- Leads drifting animals, up to 65 mm across, into a suction hose at an underwater vehicle's bow. The pilot's camera must see them inside it.
- It joins the flat end of an acrylic neck: 102 mm outside, 76 mm bore, outer edge broken by 1 mm. The joint must leave no step in the bore.
- The mouth should be at least 270 mm across.
- Other gear begins 250 mm below the neck's axis.
- Open to the sea on both sides, so depth puts no pressure across it; -2 to 40 °C.
- Two a year.

Clear acrylic gives the view and cements to the neck. At two a year a cone to form over is the only tool worth making, so I thermoform the funnel from sheet.

It opens from the throat to a mouth of 305 mm inside and 314 mm outside in a length of 125 mm, with sides at 39° to the axis. The 157 mm radius stays well clear of the gear below. The wall is 4 mm; forming thins the sheet, so it must start thicker.

The small end keeps a flat floor, joined to the cone by a 10 mm outside radius. A 76 mm throat is routed through it, flush with the neck's bore. Inside, this leaves a flat shoulder about 12 mm wide round the throat, where a soft animal may touch; I accept it for the sake of the cemented joint. The ring that remains, from 76 to 100 mm in diameter, gives 3,300 mm² for the cement. The mouth's edge is trimmed to a narrow straight land, so it isn't sharp.

The model, in CadQuery:

```python
"""Funnel."""

from math import sqrt
import cadquery as cq

FUNNEL_D = 315
FUNNEL_H = 125
FUNNEL_WALL = 4
NECK_D = 102
SUCTION_BORE = 76

FUNNEL_FLARE = (FUNNEL_D - NECK_D - 8) / 2 / FUNNEL_H


def funnel_cone(inset=0, below=0):
    """The cone, with its mouth at z = 0."""
    r = FUNNEL_D / 2 - inset * sqrt(1 + FUNNEL_FLARE ** 2)
    top = FUNNEL_H - inset
    return (
        cq.Workplane("XZ")
        .polyline([(0, -below), (r + below * FUNNEL_FLARE, -below), (r - top * FUNNEL_FLARE, top), (0, top)])
        .close()
        .revolve(360, (0, 0, 0), (0, 1, 0))
        .faces(">Z")
        .edges()
        .fillet(10 - inset)
    )


outside, room = funnel_cone(), funnel_cone(FUNNEL_WALL, 1)
funnel = (
    outside.cut(room)
    .intersect(cq.Workplane("XY").circle(FUNNEL_D / 2 - 0.6).extrude(FUNNEL_H))
    .cut(cq.Workplane("XY").circle(SUCTION_BORE / 2).extrude(FUNNEL_H))
)

result = funnel
```
